This is the body of a sealed, flat braking resistor. It carries 200 W from a potted element to a panel and the air. Positions are from the body's centre.

- Element sleeve inside: 10.4 x 52.4 x 202 mm, long axis along the body. It is pressed slightly narrower than 10.4 mm while it slides in.
- End plates: 10.4 x 54 x 1.5 mm, corner radius 0.8 mm, inner faces at ±106 mm. Hold them for life against outward and inward movement.
- Cast silicone closes the cavity behind each plate; no other opening may reach the cavity (IP65).
- Panel: flat steel, four M4 screws at ±102 mm along and ±30 mm across. Earth passes through these screws and their 9 mm washers.
- A sensor 10 mm wide and 5.5 mm high lies on the body, within its outline.
- Room: 240 x 90 x 17 mm.
- Body at about 200 °C, hosed down.
- 20,000 a year.

A closed tube leaves only its ends to seal, and at 20,000 a year an extrusion die pays. I use 6063-T6, sawn to 216 mm, in a section of 80 x 15 mm.

The cavity is 10.4 x 53 mm. Broad walls are 1.8 mm, also under the nine 1 mm grooves that add surface on the front. The 7 mm webs take the 4.7 mm screw holes with 1.15 mm left to the cavity. Outside the webs, channels of 11.4 x 6.5 mm take the sensor.

A seat of 54.2 x 10.6 mm, 2 mm deep, is milled in each end. It gives the plate 0.2 mm of play and leaves a 0.6 mm ledge on each web. The outermost 0.5 mm of that depth is for staking: a punch dents the wall end and pushes a lip about 0.8 mm over the plate. One end has six short lips, the other two of 30 mm. The surface is anodised, with bare lands round the holes for earthing.

The part in CadQuery (millimetres):

```python
"""Housing."""

import cadquery as cq

LENGTH, HEIGHT, THICK = 216, 80, 15
WALL, CHANNEL_FLOORS, CORNER_R = 1.8, 67, 0.4
GROOVES, GROOVE_PITCH, GROOVE_DEPTH, GROOVE_MOUTH, GROOVE_FLOOR = 9, 5, 1, 3.5, 2.2
HOLE_D, HOLE_Y, HOLE_Z, HOLE_CHAMFER = 4.7, 204, 60, 0.3  # for four M4 screws
CAVITY_W, CAVITY_H = THICK - 2 * WALL - GROOVE_DEPTH, 53
CAVITY_X = -GROOVE_DEPTH / 2  # a full wall stays under the grooves
STAKES, STAKE_PITCH, RECESS = 3, 15, 0.5
DENT_L, DENT_W = 6.5, 1.2
LIP_L, LIP_W, LIP_SHIFT = 5.6, 1.4, 0.2
LONG_DENT_L, LONG_LIP_L = 35, 30  # one long stake on each side of the +Y end
PLATE_W, PLATE_H, PLATE_PLAY = CAVITY_W, 54, 0.2
PLATE_R = 0.8  # the corner that the seat's cutter leaves
PLATE_T = 1.5
SEAT_W, SEAT_H, SEAT_DEPTH = PLATE_W + PLATE_PLAY, PLATE_H + PLATE_PLAY, RECESS + PLATE_T


def housing_section():
    groove = [(0, GROOVE_MOUTH / 2), (-GROOVE_DEPTH, GROOVE_FLOOR / 2), (-GROOVE_DEPTH, -GROOVE_FLOOR / 2),
              (0, -GROOVE_MOUTH / 2), (0, GROOVE_MOUTH / 2)]
    return (
        cq.Sketch()
        .rect(THICK, HEIGHT)
        .push([(CAVITY_X, 0)])
        .rect(CAVITY_W, CAVITY_H, mode="s")
        .reset()
        .push([(0, -HEIGHT / 2), (0, HEIGHT / 2)])  # edge channels
        .rect(THICK - 2 * WALL, HEIGHT - CHANNEL_FLOORS, mode="s")
        .reset()
        .push([(THICK / 2, (i - (GROOVES - 1) / 2) * GROOVE_PITCH) for i in range(GROOVES)])
        .polygon(groove, mode="s")
        .reset()
        .vertices()
        .fillet(CORNER_R)
        .reset()
    )


def end_faces():
    return [cq.Plane((CAVITY_X, end * LENGTH / 2, 0), xDir=(1, 0, 0), normal=(0, end, 0)) for end in (-1, 1)]


def make_housing_blank():
    """The extrusion, cut to length, drilled and milled, before it is staked."""
    blank = (
        cq.Workplane("XZ")
        .placeSketch(housing_section())
        .extrude(LENGTH / 2, both=True)
        .copyWorkplane(cq.Workplane("YZ", origin=(THICK / 2, 0, 0)))
        .rarray(HOLE_Y, HOLE_Z, 2, 2)
        .cskHole(HOLE_D, HOLE_D + 2 * HOLE_CHAMFER, 90)
    )
    for end_face in end_faces():
        seat = cq.Workplane(end_face).rect(SEAT_W, SEAT_H).extrude(-SEAT_DEPTH).edges("|Y").fillet(PLATE_R)
        blank = blank.cut(seat)
    return blank


housing = make_housing_blank()
stakes = (STAKES, DENT_L, LIP_L), (1, LONG_DENT_L, LONG_LIP_L)
for end_face, (count, dent_l, lip_l) in zip(end_faces(), stakes):
    dents = (
        cq.Workplane(end_face)
        .rarray(SEAT_W, STAKE_PITCH, 2, count)
        .ellipse(DENT_W, dent_l / 2)
        .extrude(-RECESS)
    )
    lips = (
        cq.Workplane(end_face)
        .rarray(SEAT_W - 2 * LIP_SHIFT, STAKE_PITCH, 2, count)
        .ellipse(LIP_W / 2, lip_l / 2)
        .extrude(-RECESS)
    )
    housing = housing.cut(dents).union(lips)

result = housing
```
